- Two hand windows in a robot's cast aluminium arm need lids, one on each side. They're opened only to inspect cables.
- Window: 112 × 42 mm with R20 corners. Datum is its centre.
- Round it runs a flat machined rim about 17 mm wide, with M4 threads at ±41, ±30 and a 1 mm rubber gasket.
- Raised flanges of the arm stand 80 mm from the centre at one end and 92 at the other.
- No load beyond gasket pressure; the arm rolls at up to 430°/s.
- Welding spatter and dust, IP54; painted like the arm.
- 600 a year.

A flat lid on a flat rim needs no forming, so it's laser cut. I choose 5052 aluminium: it is the same family of metal as the arm, so damp under the gasket doesn't set up a corrosion cell as bare steel edges would, and it takes the same paint.

The plate covers the full rim at 147 × 76, with R37 corners that leave nearly round ends and nothing to catch on. That keeps its ends over 6 mm short of the nearer flange.

The thickness is 3 mm. The screws are 82 mm apart lengthways and 60 across, and the sheet has to press the rubber between them without bowing. Four plain Ø4.5 holes take the M4 screws. Being symmetrical, the same plate fits both sides and either way round.

The part in FreeCAD (millimetres):

```python
"""Root plate."""

import FreeCAD as App
import Part
from FreeCAD import Vector

CLEAR = {3: 3.4, 4: 4.5, 5: 5.5, 6: 6.6, 8: 9, 10: 11, 12: 13.5, 14: 15.5}
CENTRE = (0, 0)


def four(a, b, centre=CENTRE):
    return [(centre[0] + i * a, centre[1] + j * b) for i, j in ((1, 1), (-1, 1), (-1, -1), (1, -1))]


ROOT_PLATE_SCREWS = four(41, 30)
ROOT_PLATE_SIZE = (147, 76, 37)

length, width, r = ROOT_PLATE_SIZE
t = 3

piece = Part.makeBox(length, width, t, Vector(-length / 2, -width / 2, 0))
upright = [e for e in piece.Edges if abs(e.CenterOfMass.z - t / 2) < 1e-6]
piece = piece.makeFillet(r, upright)

holes = [Part.makeCylinder(CLEAR[4] / 2, t + 2, Vector(x, y, -1)) for x, y in ROOT_PLATE_SCREWS]
piece = piece.cut(holes)

result = piece
Part.show(result)
```
